- Opens the lid of a small test socket and keeps it open.
- Datum: hinge axis, with a 2 mm shaft on it; "front" is toward the lid's free edge when shut.
- The lid turns 97° from shut to open. Its weight resists with 12 N mm when shut, and some torque must remain when open.
- Length for the spring along the shaft: 13.2 mm, between the lid's two knuckles.
- Base: a wall 1.8 mm behind the axis takes the reaction, above a trough floor 3.7 mm below the axis.
- Lid: a bay 13 mm wide, reaching 9.2 mm in front of the axis, takes the push in its middle. Its roof is 2.7 mm above the axis when shut.
- Oven air from -55 to 170 °C, no oil.
- 10,000 a year.

The lid should be pushed in its middle and the base on both sides, so one wire forms two coils of opposite hand, joined by a loop. The loop lifts the lid and a straight leg at each outer end bears on the base's wall. Nothing pulls the lid sideways.

The wire is 0.45 mm spring-hard 301 stainless, with nearly eight turns a side at a mean diameter of 3.2 mm. Each coil with its legs gives 4.6 N mm/rad. The spring is wound 20° beyond the open position, so shut it is turned 117°: 2 x 4.6 x 2.04 = 19 N mm, against the lid's 12. Open, about 3 N mm would remain if the coils stayed centred on the shaft. But the wall and the lid push them against it, and this shift of 0.3 to 0.4 mm gives back about 6° when shut and 9° when open. That leaves about 18 N mm shut, still above the lid's 12, and 1.7 N mm open.

The stress when shut is about 1,000 MPa, roughly half the strength of such wire. The coils are 2.75 mm inside and shrink by about 0.1 mm as they wind up, so they rest against one side of the shaft but never grip it. The whole spring is 13.0 mm long over its legs.

The model, in CadQuery:

```python
"""Hinge spring. Double torsion spring about z, as it sits with the lid open: a leg and a coil on each side of the loop.

z is the hinge axis, with the origin midway along the spring; x points to the back and y up.
"""

import math

import cadquery as cq

OPEN = 97
WIRE = 0.45
COIL_R = 1.6
COILS = 8
COIL_PITCH = 0.52
COIL_Y = 6.1
LEG_L, LOOP_L, LOOP_R, LOOP_RISE = 3.5, 6.9, 1, 7.5
WRAP = 360 * COILS - (OPEN - 90) - LOOP_RISE

coil = cq.Wire.makeHelix(
    COIL_PITCH, COIL_PITCH * WRAP / 360, COIL_R, center=cq.Vector(0, 0, -COIL_Y)
).Edges()[0]
coil_start, coil_end = coil.startPoint(), coil.endPoint()
leg_dir, loop_dir = coil.tangentAt(0), coil.tangentAt(1)
leg_end = coil_start - leg_dir * LEG_L

corner = coil_end + loop_dir * LOOP_L
up = cq.Vector(0, 0, 1)
setback = LOOP_R * math.tan(loop_dir.getAngle(up) / 2)
bend_start = corner - loop_dir * setback
bend_end = corner + up * setback

path = cq.Wire.assembleEdges(
    [
        cq.Edge.makeLine(leg_end, coil_start),
        coil,
        cq.Edge.makeLine(coil_end, bend_start),
        cq.Edge.makeTangentArc(bend_start, loop_dir, bend_end),
        cq.Edge.makeLine(bend_end, cq.Vector(corner.x, corner.y, 0)),
    ]
)

spring = (
    cq.Workplane(cq.Plane(origin=leg_end, normal=leg_dir))
    .circle(WIRE / 2)
    .sweep(path, transition="transformed")
    .mirror("XY", union=True)
)

result = spring
```
